An operator changes the glue syringe of a dispensing machine by hand, without tools, and the needle must come back to the same place. The holder fixes to a flat upright plate with M4 threads in a vertical row 20 mm apart, and holds the syringe's axis 20 mm ahead of that plate with the syringe's shoulder 35 mm below the lowest thread. Below the shoulder the syringe has a nose of 10 mm diameter and 10 mm length; the shoulder is flat out to 18 mm diameter, and from 5 mm above it the barrel is 26 mm in diameter up to a flange 156 mm above the shoulder. The load is 20 N downwards on the axis, glue gets on everything, and one is needed for each of 400 machines a year.

Two rings locate the syringe, one round the nose and one round the barrel, with 62 mm between them to hold it upright. Both bores have 0.2 mm of play, and a thumbscrew in each pushes the syringe against the same side every time. The shoulder rests on the lower ring, which fixes the needle's height. A 45 degree lead-in of 1.5 mm guides the nose in.

I mill it in one piece from 6061-T6, so no joint can shift between the rings. Each ring is 8 mm high, with a boss in front that gives the M4 thumbscrew about 9 mm of thread.

The back is 6 mm thick. It leaves 1 mm behind the barrel, so its two M4 screws are countersunk. They sit between the rings, where a driver reaches them once the syringe is out. At 20 N the stress is only a few MPa. Towards the lower ring the back narrows from 34 to 22 mm.

The part in build123d (millimetres):

```python
"""Syringe holder. Heights count from its underside, 43 mm below the plate's lowest thread, and y from the syringe's axis toward the plate.

Only TOOL_ROW, the plate's threads, and HOLDER_X, the holder's underside, are heights from a common zero on the machine.
"""

import math
from typing import NamedTuple
from build123d import *

PLAY = 0.2  # of the nose and the barrel in their bores, on the diameter
TOOL_ROW = range(-145, -64, 20)  # M4, for the holder
HOLDER_W, HOLDER_H, HOLDER_BACK, RING_H, HOLDER_X = 34, 78, (14, 20), 8, -188
BARREL_D = 26
NOSE_D = 10
LOWER_RING_D, RING_BOSS_W, RING_BOSSES = 22, 10, (-14, -22)
HOLDER_TAPER = (9, 30)  # between these heights the back widens from the lower ring
NOSE_LEAD_IN = 1.5
CORE = {3: 2.5, 4: 3.3, 5: 4.2, 6: 5}
CLEARANCE = {3: 3.4, 4: 4.5, 5: 5.5, 6: 6.6}
HEADS = {"ISO4762": {3: (5.5, 3), 4: (7, 4), 5: (8.5, 5), 6: (10, 6)}, "ISO7380": {3: (5.7, 1.65), 4: (7.6, 2.2), 5: (9.5, 2.75)},
         "ISO10642": {3: (6.72, 1.86), 4: (8.96, 2.48)}, "ISO7045": {3: (5.6, 2.4), 4: (8, 3.1)}}
POINT = 118  # drill point
UP = (0, 0, 1)
DOWN = (0, 0, -1)
PLUS_Y = (0, 1, 0)
CUT = Mode.SUBTRACT


class Bore(NamedTuple):
    """A hole from its mouth along a direction; depth is that of the full diameter."""
    at: tuple
    along: tuple
    d: float
    depth: float
    kind: str = "through"  # or blind, flat, port, reamed, seat (reamed and blind)
    thread: float = 0
    thread_depth: float = 0
    head: float = 0  # counterbore or countersink
    sink: float = 0  # depth of a counterbore


def plain(d, points, along, depth, kind="through"):
    return [Bore(at, along, d, depth, kind) for at in points]


def countersunk(size, points, along, depth):
    return [Bore(at, along, CLEARANCE[size], depth, head=HEADS["ISO10642"][size][0]) for at in points]


def tapped(size, points, along, depth):
    return [Bore(at, along, CORE[size], depth, "through", size, depth) for at in points]


def mouth(hole, depth=0):
    return Plane(Vector(hole.at) + Vector(hole.along) * depth, z_dir=-Vector(hole.along)).location


def drill(*tables):
    """Cuts holes into the part that is being built."""
    alike = {}
    for hole in (hole for table in tables for hole in table):
        alike.setdefault(hole[2:], []).append(hole)
    for holes in alike.values():
        h = holes[0]
        r = (h.thread or h.d) / 2
        wall = [(h.head / 2, 0), (h.head / 2, -h.sink), (r, -h.sink)] if h.sink else [(h.head / 2, 0), (r, r - h.head / 2)] if h.head else [(r, 0)]
        if h.thread and h.thread_depth < h.depth:
            wall += [(r, -h.thread_depth), (h.d / 2, -h.thread_depth), (h.d / 2, -h.depth)]
        else:
            wall += [(r, -h.depth)]
        point = h.d / 2 / math.tan(math.radians(POINT / 2)) if h.kind in ("blind", "seat") else 0
        tool = turned((0, 0), *wall, (0, -h.depth - point))
        with Locations(*map(mouth, holes)):
            add(tool, mode=CUT)


def turned(*points):
    """A solid of revolution about z from its half section."""
    with BuildPart() as body:
        with BuildSketch(Plane.XZ):
            outline(*points)
        revolve(axis=Axis.Z)
    return body.part


def outline(*points, mode=Mode.ADD):
    area = sum(a[0] * b[1] - a[1] * b[0] for a, b in zip(points, points[1:] + points[:1]))
    Polygon(*(points if area > 0 else points[::-1]), align=None, mode=mode)


def symmetric(*half, mode=Mode.ADD):
    outline(*half, *[(-x, y) for x, y in half[::-1] if x], mode=mode)


def rect(x0, x1, y0, y1, r=0, mode=Mode.ADD):
    with Locations(((x0 + x1) / 2, (y0 + y1) / 2)):
        if r:
            RectangleRounded(abs(x1 - x0), abs(y1 - y0), r, mode=mode)
        else:
            Rectangle(abs(x1 - x0), abs(y1 - y0), mode=mode)


def centred(length):
    return -length / 2, length / 2


def holder_ring(k):
    """The lower (0) or the upper (1) ring, seen from above."""
    r = (LOWER_RING_D, HOLDER_W)[k] / 2
    with BuildSketch() as face:
        Circle(r)
        rect(-r, r, 0, HOLDER_BACK[1])
        rect(*centred(RING_BOSS_W), RING_BOSSES[k], 0, 1)
        fillet([v for v in face.vertices() if abs(abs(v.X) - RING_BOSS_W / 2) < 0.01 and abs(math.hypot(v.X, v.Y) - r) < 0.01], 3.5)
    return face.sketch


RING_ZS, RING_BORES = (0, HOLDER_H - RING_H), (NOSE_D + PLAY, BARREL_D + PLAY)
HOLDER_FIXING = countersunk(4, [(0, HOLDER_BACK[0], x - HOLDER_X) for x in TOOL_ROW[:2]], PLUS_Y, HOLDER_BACK[1] - HOLDER_BACK[0])
HOLDER_CLAMPS = [hole for z, y, d in zip(RING_ZS, RING_BOSSES, RING_BORES) for hole in tapped(4, [(0, y, z + RING_H / 2)], PLUS_Y, -y - d / 2 + 1)]
HOLDER_BORES = plain(RING_BORES[0], [(0, 0, 0)], UP, RING_H) + plain(RING_BORES[1], [(0, 0, HOLDER_H)], DOWN, RING_H)
HOLDER_LEAD_IN = [Bore((0, 0, RING_H), DOWN, RING_BORES[0], RING_H, head=RING_BORES[0] + 2 * NOSE_LEAD_IN)]
HOLDER_EDGE = ((LOWER_RING_D / 2, 0), (LOWER_RING_D / 2, HOLDER_TAPER[0]), (HOLDER_W / 2, HOLDER_TAPER[1]), (HOLDER_W / 2, HOLDER_H))

with BuildPart() as holder:
    with BuildSketch(Plane.XZ.offset(-HOLDER_BACK[1])):
        symmetric(*HOLDER_EDGE)
    extrude(amount=HOLDER_BACK[1] - HOLDER_BACK[0])
    for k, z in enumerate(RING_ZS):
        extrude(Plane.XY.offset(z) * holder_ring(k), amount=RING_H, dir=UP)
    drill(HOLDER_BORES, HOLDER_LEAD_IN, HOLDER_FIXING, HOLDER_CLAMPS)

result = holder.part
```
